The turning core of a four-pole induction motor is yours. It runs in a stator of 95 mm bore, 85 mm long, with 36 slots, stamped from 0.5 mm M400-50A sheet, at a radial gap of 0.3 to 0.4 mm.

It sits on a shaft seat of 31.06 mm diameter and 85 mm length, and must pass 30 N m to it. A conducting cage is cast through it afterwards. The bars need at least 1,400 mm² of section in all, and must end under rings that span radii 27 to 46.9 mm. Molten metal must not escape at the outside.

Peak gap field is 0.75 T; hold the teeth near 1.7 T. Speed is up to 1,800 rpm, in closed warm air. Torque should not pulse as slots pass. Make 20,000 a year.

The stator's punched-out discs already have the right steel and size, so the core is made of them, 0.5 mm M400-50A, stacked to 85 mm. The outside finishes at 94.3 mm for a 0.35 mm gap. It is ground last, on the shaft, so it runs true to the bearings.

There are 28 slots of 55 mm², 1,550 mm² in all. They widen outward, from 1.3 to 2.5 mm end radius, which leaves teeth nearly parallel at 4.8 mm. These see 0.75 × 10.6 / (4.8 × 0.97) = 1.7 T. A bridge closes each slot and keeps the melt in; it is 0.8 mm thick at casting and 0.45 mm after grinding.

The stack is twisted 10°, one stator slot, to smooth the torque.

The bore is 31 mm, ground after casting, and is shrunk on with 0.06 mm of interference. About 2 MPa of contact pressure would hold 30 N m.

The model, in CadQuery:

```python
"""Rotor core. As stamped and cast it is the whole centre of the stator's sheets; the air gap is cut last, on the shaft."""

from math import asin, cos, degrees, radians, sin
import cadquery as cq

CORE_FRONT = -77
CORE_LONG = 85
BORE_R = 47.5
CORE_REAR = CORE_FRONT - CORE_LONG
AIR_GAP, BARS, SKEW = 0.35, 28, 10
ROTOR_R = BORE_R - AIR_GAP
BAR_ENDS = ((33, 1.3), (44.2, 2.5))  # centre and radius of each end of the bar's section
ROTOR_BORE = 31


def polar(r, angle):
    return r * cos(radians(angle)), r * sin(radians(angle))


def rotor_bars():
    (x0, r0), (x1, r1) = BAR_ENDS
    lean = 90 + degrees(asin((r1 - r0) / (x1 - x0)))
    (u0, v0), (u1, v1) = polar(r0, lean), polar(r1, lean)
    bar = (
        cq.Workplane("XY", origin=(0, 0, CORE_REAR))
        .moveTo(x0 + u0, v0)
        .lineTo(x1 + u1, v1)
        .threePointArc((x1 + r1, 0), (x1 + u1, -v1))
        .lineTo(x0 + u0, -v0)
        .threePointArc((x0 - r0, 0), (x0 + u0, v0))
        .close()
        .twistExtrude(CORE_LONG, SKEW)
        .val()
    )
    return cq.Workplane("XY").polarArray(0, 0, 360, BARS).eachpoint(lambda loc: bar.moved(loc))


core = (
    cq.Workplane("XY", origin=(0, 0, CORE_REAR))
    .circle(ROTOR_R)
    .circle(ROTOR_BORE / 2)
    .extrude(CORE_LONG)
    .cut(rotor_bars())
)

result = core
```
